- Joins a pole to its pivot at one end of a fruit-catching sheet.
- Datum: the pivot's axis.
- Pole: 25 mm tube, which stays in for good. It starts 35 mm from the pivot and its tip is 680 mm away.
- Pivot: M8 bolt with a plain shank. A flat steel bracket lies on one side and a 24 mm washer on the other. Faces are 34 mm apart.
- Springs press the socket on the bracket with 3.3 kN. Friction there must hold at least 10 N m, yet let a hand tilt the pole.
- Knocks along the pivot's axis reach 165 N at the tip.
- Sun and rain.
- 20 a year.

Friction sets the size of the eye. At 44 mm across, and with the root of the arm, its face acts about 16 mm from the axis, so 0.3 × 3,300 N × 16 mm holds about 16 N m. Under the washer the plastic bears 3,300 / 397 = 8 MPa. It will creep a little, which the springs follow.

ASA stands sun and can be printed at this number. I print the socket solid and on its side, so that the layers run along the pole and a knock doesn't pull them apart. At 165 N on the tip the stress is at most about 20 MPa, at the bottom of the bore.

The arm is 34 mm square, which leaves at least 4.3 mm of wall round a 25.3 mm bore. It ends 112 mm from the pivot, so the glue has 77 mm of pole to hold.

The model, in CadQuery:

```python
"""Pole socket."""

import cadquery as cq

POLE_D = 25
POLE_FROM = 35
POLE_BOLT_HOLE = 8.4
SOCKET_LENGTH, SOCKET_SIDE, SOCKET_EYE = 112, 34, 44

socket = (
    cq.Workplane("XZ")
    .circle(SOCKET_EYE / 2)
    .extrude(SOCKET_SIDE / 2, both=True)
    .union(
        cq.Workplane("XY").box(
            SOCKET_LENGTH, SOCKET_SIDE, SOCKET_SIDE, centered=(False, True, True)
        )
    )
)

pole = (
    cq.Workplane("YZ", origin=(POLE_FROM, 0, 0))
    .circle((POLE_D + 0.3) / 2)
    .extrude(SOCKET_LENGTH)
)
bolt_hole = cq.Workplane("XZ").circle(POLE_BOLT_HOLE / 2).extrude(SOCKET_SIDE, both=True)

result = socket.cut(pole).cut(bolt_hole)
```
